Small bushes and pins pressed out on a workshop press fall through its table, up to about 1.2 m. They should land in a tray that hangs in the shelf below and lifts out by hand for emptying, often with oily fingers.

The shelf is 1.5 mm sheet. Measured from its top face and the middle of its opening:

- The opening is 288 mm wide and 138 mm front to rear. Two opposite corners, front right and rear left, are left closed over 29 x 52 mm, so that the tray can have a grip there.
- A 4 mm rope crosses under the opening, its top 66 mm down. It moves, and must never be touched.

The tray only rests in place; nothing holds it down. It meets mineral oil, dust and 5 to 40 °C. We need 600 a year.

Polypropylene stands up to mineral oil and gives a little when steel parts drop on it. It must be an impact copolymer: the plain kind turns brittle near 0 °C, too close to a workshop at 5 °C. The tray is injection moulded with 2 mm walls throughout, so that it cools evenly. Nothing is undercut, and the mould opens straight without slides.

The bowl is 55 mm deep from its rim. Its underside hangs 51 mm below the shelf's face, which leaves 15 mm to the rope. The sides lean in by 14 mm toward the floor: the tray leaves the mould easily, and finds its opening when it is put back. At the shelf it has about 1.5 mm of play all round.

A hollow rim, 6 mm high, rests on the shelf and overlaps the opening by 8 mm. At the two closed corners the bowl steps in and the rim widens to carry the raised grips. The inside edges are rounded, so it wipes clean.

Oily fingers need something to hook under. Grips as low as the rim would stand on the shelf and leave no way in; ribs on top would carry no lift; and the bowl's wall leans 14°, so that a pinch slips up and off. So the top of each grip is 27 mm above the shelf, on three walls that rise from the rim, and its outer end is open. The room under it is 25 mm high, 56 mm wide and 45 mm deep. A thick finger measures about 20 mm, so it goes in with 5 mm to spare, and two or three fit side by side. The shelf is closed there, which keeps them from the rope. The room is open from below, so the mould still opens straight.

The model, in CadQuery:

```python
"""Tray."""

import cadquery as cq

TRAY_X, TRAY_Y, TRAY_DEPTH, TRAY_RIM, TRAY_WALL, TRAY_CORNER = 142, 67, 55, 6, 2, 5
TRAY_GRIP = 27  # top of the grips above the shelf
SIDES = (-1, 1)


def outline(corners, z):
    """A closed outline through corners (x, y, radius)."""
    sketch = cq.Sketch().polygon([c[:2] for c in corners + corners[:1]])
    for x, y, radius in corners:
        sketch = sketch.reset().vertices(cq.selectors.NearestToPointSelector((x, y, 0))).fillet(radius)
    return sketch.reset().moved(cq.Location(cq.Vector(0, 0, z)))


def tray_bowl(wall, lean, z):
    """The bowl's outline, stepped in at the two grips; its corners keep the wall even."""
    grow = wall - lean
    x, y, convex, concave = TRAY_X + grow, TRAY_Y + grow, TRAY_CORNER + wall, TRAY_CORNER - wall
    half = [(-x, -y, convex), (x - 29, -y, convex), (x - 29, -15 - grow, concave), (x, -15 - grow, convex)]
    return outline([(side * a, side * b, radius) for side in (1, -1) for a, b, radius in half], z)


def tray_rim(grow, z):
    x, y = TRAY_X + 10 + grow, TRAY_Y + 10 + grow
    half = [(-x, -y), (x + 10, -y), (x + 10, -24 + grow / 2), (x, -14 + grow / 2)]
    return outline([(side * a, side * b, 4) for side in (1, -1) for a, b in half], z)


def tray_grip(side, inset, z, beyond=0):
    """The outline of a raised grip, 1 inside the edges of rim and bowl; beyond lengthens it past its outer end."""
    x, front, rear, radius = TRAY_X - 28 + inset, inset - TRAY_Y - 9, -16 - inset, 4 - inset
    end = TRAY_X + 19 - inset + beyond
    corners = [(x, front), (end, front), (end, rear - 8.5), (end - 8.5, rear), (x, rear)]
    return outline([(side * a, side * b, radius) for a, b in corners], z)


def loft(bottom, top):
    return cq.Workplane("XY").placeSketch(bottom, top).loft()


floor, lean = TRAY_RIM - TRAY_DEPTH, 14
part = loft(tray_rim(0, 0), tray_rim(-0.3, TRAY_RIM)).faces(">Z").edges().fillet(2.5)
part = part.cut(loft(tray_rim(-TRAY_WALL, 0), tray_rim(-TRAY_WALL - 0.2, TRAY_RIM - TRAY_WALL)))
part = part.union(loft(tray_bowl(TRAY_WALL, lean + 0.5, floor - TRAY_WALL), tray_bowl(TRAY_WALL, 0, TRAY_RIM)))
part = part.cut(loft(tray_bowl(0, lean, floor), tray_bowl(0, 0, TRAY_RIM)))
for z, radius in ((floor - TRAY_WALL, 1.5 + TRAY_WALL), (floor, 1.5), (TRAY_RIM - TRAY_WALL, 0.6)):
    part = part.faces("|Z").filter(lambda f: abs(f.Center().z - z) < 0.1).edges().fillet(radius)
part = part.newObject(part.faces(">Z").val().innerWires()[0].Edges()).fillet(2.5)

# raised grips, open below and at their outer ends, so that fingers hook under them
for side in SIDES:
    grip = loft(tray_grip(side, 0, TRAY_RIM - 1), tray_grip(side, 0.5, TRAY_GRIP)).faces(">Z").edges().fillet(1)
    room = loft(tray_grip(side, TRAY_WALL, -1, 14), tray_grip(side, TRAY_WALL + 0.5, TRAY_GRIP - TRAY_WALL, 14))
    part = part.union(grip).cut(room)

result = part
```
